- Drive wheel body of an 11 kg robotic mower.
- Datum: the wheel's outer face is z 0, inward is negative; mm.
- Drive: a steel hub with a hexagon 18 across flats at its outer end, z −14, widening 0.55° a side inward. At z −31.5 it meets a flange 25 across.
- An M8 nut on a 24 × 2 washer clamps the hub's outer end.
- A soft tread is moulded on afterwards: bore 196, 44 wide, 224 over its lugs.
- A cap snaps in over the nut. Its skirt is 53.8 across, with a bead of 54.7 between z −4.1 and −5.4; its rim, 62 across, rests at z 1.5.
- The motor's neck, 29 across, ends at z −39.
- Torque 8 N m at most; at worst the whole 110 N rests on one wheel.
- Mud, wet grass, frost in storage.
- 10,000 a year.

Torque enters through the hexagon. Over 17.5 mm of length, 8 N m presses with about 6 MPa, which PP carries easily, so the wheel can be a light and cheap moulding that mud does not harm.

The boss is as long as the hexagon. The washer therefore tightens on steel and only keeps the plastic from sliding off, and the nut cannot work loose as PP creeps.

A 3 mm disc joins boss and rim. Behind it, eight ribs 2.2 mm thick carry the weight. The face is dished up to 7 mm deep between four spokes, which makes the disc stiffer. The wall follows behind, about 3 mm thick under the dished fields but 4.5 mm in the sloping flanks of the spokes. Those flanks cool last and can sink or warp the disc: before the mould is cut, the back of each must move 1.7 mm sideways toward its field, which leaves 3 mm. The rim is 196 mm across and tapers slightly for the mould and for the tread's second shot.

The nut sits in a well 54 mm across and 14 mm deep. A groove 0.4 mm deep in its wall holds the cap's bead, and is shallow enough to strip off the core.

The model, in FreeCAD:

```python
"""Wheel."""

import math
import FreeCAD as App
import Part
from FreeCAD import Vector

WALL = 3
WHEEL_W = 44
RIM_R = 98
FACE_R = 95
SPOKES = 4
SPOKE_W = 36
SECTOR = [(31, 1), (80, 7), (89, 0)]  # radius, depth of the dished fields between the spokes
SLOT_FROM, SLOT_TO, SLOT_W, SLOT_DEEP = 46, 80, 9, 3.5
CAP_R = 31
WELL_R, WELL_DEEP, HUB_L = 27, 14, 20  # nut well and hub
HEX, HEX_FLANGE_D, HEX_FLANGE_T, HEX_DRAFT = 18, 25, 2.5, 0.55  # the steel hub that drives the wheel
CAP_BEAD, CAP_BEAD_Z = 0.4, -5
UP = Vector(0, 0, 1)


def tan(degrees):
    return math.tan(math.radians(degrees))


def around(radius, count, start=0):
    return [(radius * math.cos(a := math.radians(start + k * 360 / count)), radius * math.sin(a)) for k in range(count)]


def polygon(points):
    """A closed wire through the points."""
    return Part.makePolygon([*points, points[0]])


def turned(profile, seam=0):
    """A body of revolution about the Z axis, from (radius, z) corners, with its seam at an angle."""
    face = Part.Face(polygon([Vector(r, 0, z) for r, z in profile]))
    return face.revolve(Vector(0, 0, 0), UP, 360).rotated(Vector(0, 0, 0), UP, seam)


def outline(corners, grow=0.0, z=0.0):
    """A closed polygon through (x, y, corner radius), anticlockwise, grown outward."""
    arcs = []
    for k, (x, y, r) in enumerate(corners):
        p, before, after = Vector(x, y, z), Vector(*corners[k - 1][:2], z), Vector(*corners[(k + 1) % len(corners)][:2], z)
        a, b = (p - before).normalize(), (after - p).normalize()
        turn, half = math.copysign(1, a.cross(b).z), (b - a).normalize()
        centre, radius = p + half * (r / abs(a.cross(half).z)), r + turn * grow
        arcs.append([centre + way * radius for way in (a.cross(UP) * turn, half * -1, b.cross(UP) * turn)])
    edges = []
    for k, arc in enumerate(arcs):
        edges.append(Part.Arc(*arc).toShape())
        edges.append(Part.LineSegment(arc[2], arcs[(k + 1) % len(arcs)][0]).toShape())
    return Part.Wire(edges)


def oblong(w, l, r, at=(0, 0)):
    return [(at[0] + i * w / 2, at[1] + j * l / 2, r) for i, j in ((1, -1), (1, 1), (-1, 1), (-1, -1))]


def tiers(corners, *levels):
    """A solid through the outline at each (growth, z)."""
    return Part.makeLoft([outline(corners, grow, z) for grow, z in levels], True, True)


def rib(a, b, t, root, tip, draft=0.5):
    """An upright rib from a to b, t thick at its root."""
    a, b = Vector(*a, 0), Vector(*b, 0)
    along = (b - a).normalize()
    across, less = along.cross(UP), abs(tip - root) * tan(draft)

    def level(cut, z):
        ends = ((a, 1, 1), (b, -1, 1), (b, -1, -1), (a, 1, -1))
        return polygon([end + along * (way * cut) + across * (side * (t / 2 - cut)) + UP * z for end, way, side in ends])

    return Part.makeLoft([level(0, root), level(less, tip)], True, True)


def prism(points, way):
    return Part.Face(polygon([Vector(*p) for p in points])).extrude(Vector(*way))


def wheel_fields(under=0.0):
    """The dished fields between the spokes, or the wall that lies under them."""
    (r0, d0), (r1, d1), (r2, _) = SECTOR
    top = -1 if under else 0
    dish = turned([(r0 - under / 2, top), (r0 - under / 2, -d0 - under), (r1 + 0.4 * under, -d1 - under), (r2 + 1.4 * under + top, top)])
    half = SPOKE_W / 2 - 1.7 * under
    spoke = prism([(-100, y, z) for y, z in ((half - 0.55, 1), (half + 0.55 * 14, -14), (-half - 0.55 * 14, -14), (0.55 - half, 1))], (200, 0, 0))
    return dish.cut([spoke, spoke.rotated(Vector(0, 0, 0), UP, 90)]).Solids


def wheel_slots(under=0.0):
    """The ramped slot in each spoke, or the wall that lies under it."""
    slope = math.degrees(math.atan((SLOT_DEEP - 0.4) / (SLOT_TO - SLOT_FROM)))
    shape = oblong(SLOT_TO - SLOT_FROM, SLOT_W - 1.5, SLOT_W / 2 - 1, ((SLOT_TO - SLOT_FROM) / 2, 0))
    slot = tiers(shape, (under * 0.8, -under), (under * 0.8 + 1.4, 5 - under))
    slot.Placement = App.Placement(Vector(SLOT_FROM, 0, -0.4), App.Rotation(Vector(0, 1, 0), slope))
    top = -1 if under else 0
    slot = slot.common(Part.makeBox(100, 100, 50, Vector(0, -50, top - 50))).Solids[0]
    return [slot.rotated(Vector(0, 0, 0), UP, k * 360 / SPOKES) for k in range(SPOKES)]


def wheel_rim():
    return [(FACE_R - 0.1, 0), (FACE_R, -1.5), (RIM_R - 0.6, -1.5), (RIM_R, -WHEEL_W)]


def make_wheel():
    floor, hub_end = -WELL_DEEP - WALL, HEX_FLANGE_T - WELL_DEEP - HUB_L
    seam = 22.5  # within a rib
    wheel = turned([(0, 0), *wheel_rim(), (RIM_R - 2.8, -WHEEL_W), (RIM_R - 3.5, -4.5), (RIM_R - 5, -WALL), (0, -WALL)], seam)
    wheel = wheel.fuse([*wheel_fields(WALL), *wheel_slots(2.8)])
    wheel = wheel.fuse(turned([(0, 1.5), (CAP_R - 0.8, 1.5), (CAP_R - 0.6, -2), (WELL_R + 2.6, floor), (HEX_FLANGE_D / 2 + 0.5, floor), (HEX_FLANGE_D / 2 + 0.2, hub_end), (0, hub_end)], seam))  # nut well and boss
    wheel = wheel.fuse([rib(a, b, 2.2, -2, -28) for a, b in zip(around(HEX_FLANGE_D / 2 - 1, 8, 22.5), around(RIM_R - 2, 8, 22.5))])
    wheel = wheel.removeSplitter()
    wheel = wheel.cut([*wheel_fields(), *wheel_slots()])
    groove = [(WELL_R, CAP_BEAD_Z + 1.6), (WELL_R + CAP_BEAD, CAP_BEAD_Z + 0.9), (WELL_R + CAP_BEAD, CAP_BEAD_Z - 0.6), (WELL_R - 0.1, CAP_BEAD_Z - 2.4)]
    wheel = wheel.cut(turned([(0, 1.5), (WELL_R + 0.6, 1.5), (WELL_R + 0.08, 0.5), *groove, (WELL_R - 0.3, -WELL_DEEP), (0, -WELL_DEEP)]))
    # for the hub's hexagon
    flat = HEX / 2 + 0.1
    wider = flat + (-WELL_DEEP - hub_end) * tan(HEX_DRAFT)
    hexagons = [polygon([Vector(x, y, z) for x, y in around(r / math.cos(math.radians(30)), 6)]) for r, z in ((flat, -WELL_DEEP), (wider, hub_end))]
    wheel = wheel.cut(Part.makeLoft(hexagons, True, True))
    return wheel.removeSplitter()


result = make_wheel()
Part.show(result)
```
